Each end of a desk lamp's tubular arm carries a clamped hinge; this piece is the arm's half of it. Distances run from the pivot axis along the arm.
- The other half is a 5 mm tongue with a 13 mm round eye and a 0.5 mm fibre washer on each side. Its stops suit a piece 13 mm wide and 15 mm thick.
- An M5 screw, with 12 mm disc springs under its head, enters from one side and must pull both sides onto the tongue with about 1000 N. Closing 0.1 mm of play should use under 80 N.
- The pipe is 10 mm, 1/8-27 NPSM. Its end lies at 15 mm and its thread is 5 mm long; no thread may show.
- A 2.7 x 5.4 mm cord leaves the pipe's end sideways. A bushing 6 mm long with a 9 mm flange is pushed into the pipe there after assembly.
- 2,000 a year, aged brass look.

The sides have to bend, yet hold a screw thread and a pipe. Brass C360, milled from 13 x 15 mm bar, does all three and solders well to the pipe.

A 6.1 mm slot leaves cheeks 4.45 mm thick. One has a 5.1 mm clearance hole and the other is tapped M5, so the screw draws them together.

A window 11.5 x 6.5 mm runs right through at 8.5 to 15 mm and thins the cheeks to 1.75 mm. Moving each cheek 0.05 mm then takes about 45 N. The window also lets the cord out, over edges rounded 1 mm, and is just large enough to bring the bushing in.

The pipe screws in between 15 and 20 mm. A 10.1 mm counterbore, 1 mm deep, swallows the end of its thread. Two edges of the outer end are rounded 2 mm.

CAD program (FreeCAD, mm):

```python
"""Fork."""

import FreeCAD as App
import Part
from FreeCAD import Vector

IPS = (10, 0.94, 9.1)  # 1/8 IPS lamp thread is 1/8-27 NPSM: 9.91 to 10.08 over the crests, core 9.09 to 9.25
M5 = (5, 0.8, 4.2)
ROUND = 1
JOINT_W, FORK_T, FORK_L, FORK_R = 13, 15, 21, 2
FORK_ROOT, PILOT_D, PILOT_L = 6, 10.1, 1  # the end of the pipe's thread seats in a counterbore, so only full wall stands outside
WINDOW_W, WINDOW_H, WINDOW_R = 11.5, 6.5, 2.5  # lets the cheeks spring and the cord out
TONGUE_T, PIVOT_HOLE, WASHER_T, PLAY = 5, 5.1, 0.5, 0.1  # a fibre washer on each side of the tongue
SLOT = TONGUE_T + 2 * WASHER_T + PLAY
ARM_START = FORK_L - FORK_ROOT


def rod(d, z0, z1, axis=Vector(0, 0, 1)):
    """A cylinder on the axis."""
    return Part.makeCylinder(d / 2, z1 - z0, axis * z0, axis)


y = -FORK_T / 2
left, right = Vector(-JOINT_W / 2, y, 0), Vector(JOINT_W / 2, y, 0)
arc = Part.Arc(left, Vector(0, y, -JOINT_W / 2), right).toShape()
sides = Part.makePolygon([right, Vector(JOINT_W / 2, y, FORK_L), Vector(-JOINT_W / 2, y, FORK_L), left])
body = Part.Face(Part.Wire([arc] + sides.Edges)).extrude(Vector(0, FORK_T, 0))
top = [e for e in body.Edges if e.BoundBox.ZMin > FORK_L - 0.1 and e.BoundBox.XLength > 1]
body = body.makeFillet(FORK_R, top)

window = Part.makeBox(JOINT_W, WINDOW_W, WINDOW_H, Vector(-JOINT_W / 2, -WINDOW_W / 2, ARM_START - WINDOW_H))
window = window.makeFillet(WINDOW_R, [e for e in window.Edges if e.BoundBox.XLength > 1])
body = body.cut(window)
rims = [
    e
    for side in body.Faces
    if side.BoundBox.XLength < 0.1
    for wire in side.Wires
    if not wire.isSame(side.OuterWire)
    for e in wire.Edges
]
body = body.makeFillet(ROUND, rims)  # the cord passes over these edges

slot_h = 2 * ARM_START - WINDOW_H
across = Vector(0, -1, 0)
result = (
    body.cut(Part.makeBox(JOINT_W, SLOT, slot_h, Vector(-JOINT_W / 2, -SLOT / 2, -slot_h / 2)))
    .cut(rod(IPS[0], ARM_START - WINDOW_R, FORK_L))
    .cut(rod(PILOT_D, FORK_L - PILOT_L, FORK_L))
    .cut(rod(PIVOT_HOLE, 0, FORK_T, across))  # clearance cheek
    .cut(rod(M5[0], -FORK_T, 0, across))  # tapped cheek
    .removeSplitter()
)
Part.show(result)
```
